- Holds down a removable platform that carries a mulcher's gearboxes.
- Datum: machine centreline (y = 0) and the line through both rotor axes (x = 0, forward positive).
- A U-shaped upright wall surrounds it, open to the rear: inner faces at x = 226 and y = ±468, inside corner radius 10, legs ending at x = 78. The platform lies on the wall's top edge.
- The platform is 10 mm thick, with holes for M12 at (63, ±443), (113, ±437), (197, ±440), (208, ±288) and (208, ±138). Screws come from above; below there is no room for a spanner.
- Damper ends move inside, out to x = 190 and y = ±414.
- At full swing a guard's face passes through (45, ±427) and (52, ±415).
- Load: about 3 kN in any direction.
- 150 a year.

With no spanner below, the threads must be in this part. I make it one flat U of 12 mm S355, welded inside the wall with its top flush with the wall's edge. M12 threads then get one diameter of engagement. Ten screws share 3 kN, so thread strength is not critical; one piece mainly keeps all ten threads level and in place.

The front strip is 32 mm wide, from x = 194 to 226, which leaves 4 mm to the damper ends. The side strips are 46 mm wide, to y = ±422. They run 31 mm past the wall's ends to reach the rear screws, which stand 15 mm beyond the welds. Even all 3 kN on one of these gives a bending stress of only 3000 × 15 / (46 × 12² / 6) = 41 MPa. The strips' rear ends are bevelled by 22 × 10 mm, which leaves about 5 mm to the guard at full swing. The outer corners have a 12 mm radius to sit inside the wall's 10 mm bend.

Laser cutting makes the outline; the holes are then drilled and tapped. The threads are masked when the weldment is powder coated.

The part in build123d (millimetres):

```python
"""Ledge."""

from build123d import *

SIDES = (-1, 1)  # right, left
PLATFORM_X = 234
WALL_T = 8
WALL_R = 10
WALL_Y = 476
LEDGE_T, LEDGE_END_X, LEDGE_X, LEDGE_Y, LEDGE_BEVEL = 12, 47, 194, 422, (22, 10)  # tapped ledge inside the wall; it clears the dampers' eyes, and its bevel the pulley guard
PLATFORM_BOLTS = [(x, s * y) for s in SIDES for x, y in ((113, 437), (197, 440), (208, 288), (208, 138))]
PLATFORM_SUNK = [(63, s * 443) for s in SIDES]


def outline(corners, plane=Plane.XY):
    """A face through the corners, rounded where a corner has a radius."""
    face = Face(Wire.make_polygon([c[:2] for c in corners]))
    for x, y, radius in (c for c in corners if len(c) == 3):
        face = face.fillet_2d(radius, [face.vertices().sort_by_distance((x, y, 0))[0]])
    return plane * (face if face.normal_at().Z > 0 else -face)


def both_sides(half):
    """Corners of one half, left or right, followed by their mirror images."""
    return half + [(c[0], -c[1], *c[2:]) for c in reversed(half)]


def holes(points, d, depth=None, plane=Plane.XY):
    """Holes down from the plane, or right through."""
    with Locations(plane), Locations(*points):
        if depth:
            Cylinder(d / 2, depth, align=(Align.CENTER, Align.CENTER, Align.MAX), mode=Mode.SUBTRACT)
        else:
            Hole(d / 2)


with BuildPart() as p:
    extrude(outline([*both_sides([(LEDGE_END_X, WALL_Y - WALL_T, 5), (PLATFORM_X - WALL_T, WALL_Y - WALL_T, WALL_R + 2)]),
                     *both_sides([(LEDGE_END_X, -LEDGE_Y - LEDGE_BEVEL[1], 5), (LEDGE_END_X + LEDGE_BEVEL[0], -LEDGE_Y, 10), (LEDGE_X, -LEDGE_Y, 10)])]), LEDGE_T)
    holes(PLATFORM_BOLTS + PLATFORM_SUNK, 12)

result = p.part
```
